Design the propeller blade for the rotors of a 130 g quadcopter that turn anticlockwise, seen from above. Two blades hang on each hub, and each swings freely on its own pivot so that it can be laid back for packing.

Datum: the pivot's axis at the hub's top face; x outward, z up.

1. The pivot is a shoulder screw: shoulder 2.4 in diameter and 3.4 long, then a head 3.8 in diameter and 1.2 high.
2. The rotor's axis is at x -5.3, and the other blade's pivot at x -10.6. The hub is 18 in diameter.
3. No point may pass 69 from the rotor's axis, where the next rotor begins.
4. Each blade lifts 0.16 N at 6,500 rpm and 0.27 N at 8,400 rpm.
5. It will strike furniture and grass, and should bend or swing away and not splinter.

Four go into each aircraft: 400,000 a year.

A blade that hits things has to be tough first, so I mould it in PA6, which bends where a stiffer plastic would crack.

The tip is 62 mm from the pivot and 67.3 mm from the rotor's axis, which uses nearly all the room. A large disc needs less power for the same lift. The pitch falls from 18° near the root to 4° at the tip, because the tip moves faster. The chord is widest, 15.7 mm, at 28 mm from the pivot. Thickness falls from 2.0 to 0.7 mm, which keeps mass inboard.

The eye has a 2.6 mm bore and 0.2 mm of end play under the screw's head, so spin alone straightens the blade. The head lies partly sunk in a counterbore.

At 8,400 rpm, about 0.7 g at 32 mm pulls with 0.0007 × 0.032 × 880² = 17 N. The root, about 7 mm² just outside the eye, carries that at about 2.5 MPa.

CAD program (CadQuery, mm):

```python
"""Blade CCW."""

import cadquery as cq

BLADE_EYE_D = 5.8
BLADE_EYE_H = 4.3
BLADE_PLAY = 0.1
SHOULDER_D = 2.4
SHOULDER_H = 3.4
BLADE_SCREW_HEAD = 3.8
BLADE = [(1.9, 1.7, 2.6, -1.7, 1.7, 2.0), (5.5, 3.5, 3.3, -4.2, 0.8, 1.6), (11, 5.3, 4, -6.7, 0.2, 1.25), (19, 6.4, 4.1, -8.4, -0.8, 1.05), (28, 6.3, 3.3, -8.8, -1, 0.95),
         (37, 5.8, 2.4, -8.3, -0.6, 0.9), (46, 4.9, 1.7, -6.9, 0.1, 0.85), (55, 3.5, 1.4, -4.8, 0.7, 0.8), (62, 2.2, 1.3, -2.4, 1, 0.7)]
BLADE_EDGE, BLADE_CAMBER = 0.45, 0.04


def turned(profile):
    """An (r, z) outline revolved about an upright axis."""
    return cq.Workplane("XZ").polyline(profile).close().revolve(360, (0, 0), (0, 1))


def blade_section(row):
    r, y0, z0, y1, z1, thick = row
    middle = cq.Vector(r, (y0 + y1) / 2, (z0 + z1) / 2 + BLADE_CAMBER * (y0 - y1))
    edge = max(BLADE_EDGE, thick - 0.9) / 2
    upper, lower = ([cq.Vector(r, y0, z0 + k * edge), middle + cq.Vector(0, 0, k * thick / 2), cq.Vector(r, y1, z1 + k * edge)] for k in (1, -1))
    return cq.Wire.assembleEdges([
        cq.Edge.makeSpline(upper),
        cq.Edge.makeLine(upper[2], lower[2]),
        cq.Edge.makeSpline(lower[::-1]),
        cq.Edge.makeLine(lower[0], upper[0]),
    ])


def make_blade_ccw():
    r, bore, sink, seat = BLADE_EYE_D / 2, SHOULDER_D / 2 + 0.1, BLADE_SCREW_HEAD / 2 + 0.12, SHOULDER_H - 2 * BLADE_PLAY
    return (
        cq.Workplane(obj=cq.Solid.makeLoft([blade_section(row) for row in BLADE]))
        .union(turned([(0, 0), (r - 0.3, 0), (r, 0.3), (r, BLADE_EYE_H - 0.2), (r - 0.2, BLADE_EYE_H), (0, BLADE_EYE_H)]))
        .cut(turned([(0, -1), (bore, -1), (bore, seat - 0.2), (bore + 0.2, seat), (sink, seat), (sink, 6), (0, 6)]))
    )


result = make_blade_ccw()
```
